A small servo motor tilts our loading arm's wrist, and it needs a pinion. Measure everything from the motor's flange face.

The shaft is 16 mm across and ends at 50 mm. Its key is 5 mm wide, stands to 10 mm from the shaft's axis and runs from 12 to 48 mm. The wheel to be driven has 80 teeth of module 1.5 with a 20° pressure angle. It is 14 mm wide and lies from 50 to 64 mm, so just past the shaft's end, with its centre 78 mm away. The pinion is fitted to the motor first, and then goes through a 44 mm hole with the shaft.

The motor turns at up to 4,000 rpm and peaks at 8 Nm, in both directions. The teeth run in grease. We can't grind teeth. 300 a year.

The centre distance fixes the count: 2 × 78 / 1.5 − 80 = 24 teeth. They measure 39 mm over their tips and pass the 44 mm hole.

The wheel lies beyond the end of the shaft, so the pinion needs a long hub that reaches back. At 50 mm overall it grips 35 mm of shaft, with 15 mm of teeth out in front, half a millimetre wider than the wheel on each side. The hub is 31 mm across, just under the teeth's 32.2 mm root, so the hob can run out over it.

I turn it from 42CrMo4, broach the keyway, hob the teeth and induction-harden them. The bore is ground; the flanks stay as they are. Peak tooth force is 8 / 0.018 = 444 N, about 60 MPa at the root. An M5 set screw opposite the keyway, 10 mm from the hub's end, stops the pinion creeping along the shaft.

The model, in FreeCAD:

```python
"""Bend pinion. z = 0 is its toothed end, 64.5 mm from the motor's flange face, and z runs back toward the motor."""

import math
import FreeCAD as App
import Part
from FreeCAD import Vector

LEAD_IN = 0.5
KEYS = {14: (5, 2.3), 16: (5, 2.3), 19: (6, 2.8), 24: (8, 3.3)}  # DIN 6885: width, depth in the hub


def polar(r, angle):
    return Vector(r * math.cos(math.radians(angle)), r * math.sin(math.radians(angle)), 0)


def turned(profile):
    """A solid of revolution from (radius, height) corners."""
    corners = [Vector(r, 0, z) for r, z in profile]
    face = Part.Face(Part.makePolygon(corners + corners[:1]))
    return face.revolve(Vector(0, 0, 0), Vector(0, 0, 1), 360)


def keyway(shaft, start, end):
    width, deep = KEYS[shaft]
    return Part.makeBox(shaft / 2 + deep, width, end - start, Vector(0, -width / 2, start))


module, teeth, width = 1.5, 24, 15
PRESSURE_ANGLE, BACKLASH = 20, 0.08  # the flanks stay as hobbed and hardened, as the shop has no gear grinder


def tooth_gaps():
    """Involute gaps from z = 0 to the gear's width; a tooth stands on +x."""
    pitch, angle = module * teeth / 2, math.radians(PRESSURE_ANGLE)
    radii = (pitch - 1.25 * module, pitch, pitch + 1.15 * module)
    rolls = [math.acos(min(1, pitch * math.cos(angle) / r)) for r in radii]
    halves = [math.degrees((math.pi * module / 2 - BACKLASH) / (2 * pitch) + math.tan(angle) - angle - math.tan(a) + a) for a in rolls]
    near = [polar(r, h) for r, h in zip(radii, halves)]
    far = [polar(r, 360 / teeth - h) for r, h in zip(radii, halves)]
    outline = Part.Wire([
        Part.Arc(*near).toShape(),
        Part.makeLine(near[2], far[2]),
        Part.Arc(*far[::-1]).toShape(),
        Part.makeLine(far[0], near[0]),
    ])
    gap = Part.Face(outline).extrude(Vector(0, 0, width))
    return [gap.rotated(Vector(0, 0, 0), Vector(0, 0, 1), 360 * k / teeth) for k in range(teeth)]


def gear_blank(bore, hub, length):
    r, c, tip = bore / 2, LEAD_IN, module * (teeth / 2 + 1)
    boss = [(hub / 2, width), (hub / 2, length - c), (hub / 2 - c, length)]
    return [(r + c, 0), (tip, 0), (tip, width), *boss, (r + c, length), (r, length - c), (r, c)]


bore, hub, length = 16, 31, 50
SET_SCREW, SET_SCREW_BACK = 5, 10

pinion = turned(gear_blank(bore, hub, length))
pinion = pinion.cut(tooth_gaps())
pinion = pinion.cut(keyway(bore, 0, length))
pinion = pinion.cut(Part.makeCylinder(SET_SCREW / 2, hub, Vector(-hub, 0, length - SET_SCREW_BACK), Vector(1, 0, 0)))

result = pinion.removeSplitter()
Part.show(result)
```
